Four of these, in two clamps 320 mm apart with one piece above and one below, hold a 40 kg pressure housing between the frame beams of a flooded underwater vehicle, and each piece also carries one end of a hull block. From the housing's axis, the beams' faces lie 113 and 133 mm out on both sides and their edges 85 mm up, with M6 threads at 123 mm; the housing offers a waist 218 mm across and 22 wide, the hull blocks start 133 mm out at the sides and 145 mm up, and two M8 screws at 70 mm each side pull on it with 7.5 kN each through sleeves of 13 x 8.5 mm. Cable clips need M4 threads at 107 mm each side, other gear hangs on two lengthwise M6 screws 15 mm each side and 129 up, a 2 g lift puts 400 N on each clamp in salt water, and sixteen pieces are made a year.

Acetal doesn't corrode, and it won't scratch the housing's anodising. At sixteen a year the piece is faced and routed from plate, 20 mm thick, so it drops into the 22 mm waist with room for error in pitch.

The arc has the waist's radius, 109 mm. Ears reach over the beams, with 0.25 mm left under each. The M6 screws draw on that gap, so they grip the housing before the ears touch.

Plastic would creep under 7.5 kN. The M8 screws therefore go into steel inserts, M12 outside and 16 mm long, in the top face. The sleeves stand on these inserts, so the clamping force stays in metal.

The ears end 132.5 mm out, half a millimetre inside the side blocks. Their tops, 105 mm up, leave a corner for the cables and carry the clips' threads.

The part in CadQuery (millimetres):

```python
"""Large saddle.

x runs across the vehicle, y up from the housing's axis, and z lengthwise from the middle of the plate.
Names that end in _Y and _Z give places across and up, so they lie on x and y here.
"""

from math import radians, tan
import cadquery as cq

PITCH = {4: 0.7, 12: 1.75}
TAP_DRILL = {4: 3.3, 12: 10.2}
CLEAR = {6: 6.6}
DRILL_POINT = 118
SIDES = (-1, 1)

SEAM, SEAM_Z = 0.5, 145
CROWN_BOLT_Y = 70
BEAM_T, BEAM_H, BEAM_Y, BEAM_Z = 20, 60, 123, 55
FLANK_Y, BEAM_TOP = BEAM_Y + BEAM_T / 2, BEAM_Z + BEAM_H / 2
SADDLE_T, SADDLE_FOOT, SADDLE_HALF, SADDLE_EAR, SADDLE_TOP_HALF, SADDLE_R = 20, 45, 108.5, 105, 82, 3.5
SADDLE_DRAW = 0.25  # the gap under each ear that the screws draw on
SADDLE_HOLE_Y, SADDLE_HOLE_Z = 15, 129
SEAT_DEPTH = 1
SADDLE_INSERT = (8, 12, 16)  # a sleeve stands on this insert, so its screw clamps no plastic
CLIP_Y = 107
CAN_OUTSIDE = 220


def tapped(x, y, size, depth):
    """A tapped hole, drilled three pitches deeper than its thread."""
    r = TAP_DRILL[size] / 2
    drilled = depth + 3 * PITCH[size]
    tip = drilled + r / tan(radians(DRILL_POINT / 2))
    return (
        cq.Workplane("XY", origin=(x, y, 0))
        .polyline([(0, 0), (size / 2, 0), (size / 2, -depth), (r, -depth), (r, -drilled), (0, -tip)])
        .close()
        .revolve(360, (0, 0), (0, 1))
    )


ear = BEAM_TOP + SADDLE_DRAW
half = [(SADDLE_HALF, SADDLE_FOOT), (SADDLE_HALF, ear), (FLANK_Y - SEAM, ear), (FLANK_Y - SEAM, SADDLE_EAR), (SADDLE_TOP_HALF, SADDLE_EAR), (SADDLE_TOP_HALF, SEAM_Z)]

piece = (
    cq.Workplane("XY")
    .polyline(half + [(-y, z) for y, z in half[::-1]])
    .close()
    .extrude(SADDLE_T / 2, both=True)
    .edges("|Z")
    .fillet(SADDLE_R)
)

# the can's seat and the holes through the plate
piece = piece.cut(
    cq.Workplane("XY")
    .circle(CAN_OUTSIDE / 2 - SEAT_DEPTH)
    .pushPoints([(s * SADDLE_HOLE_Y, SADDLE_HOLE_Z) for s in SIDES])
    .circle(CLEAR[6] / 2)
    .extrude(SADDLE_T, both=True)
)

# the screw holes down through the ears
piece = piece.cut(
    cq.Workplane("XZ", origin=(0, SADDLE_EAR, 0))
    .pushPoints([(s * BEAM_Y, 0) for s in SIDES])
    .circle(CLEAR[6] / 2)
    .extrude(22)
)

for s in SIDES:
    piece = piece.cut(tapped(s * CROWN_BOLT_Y, SEAM_Z, *SADDLE_INSERT[1:]))
    piece = piece.cut(tapped(s * CLIP_Y, SADDLE_EAR, 4, 12))

result = piece
```
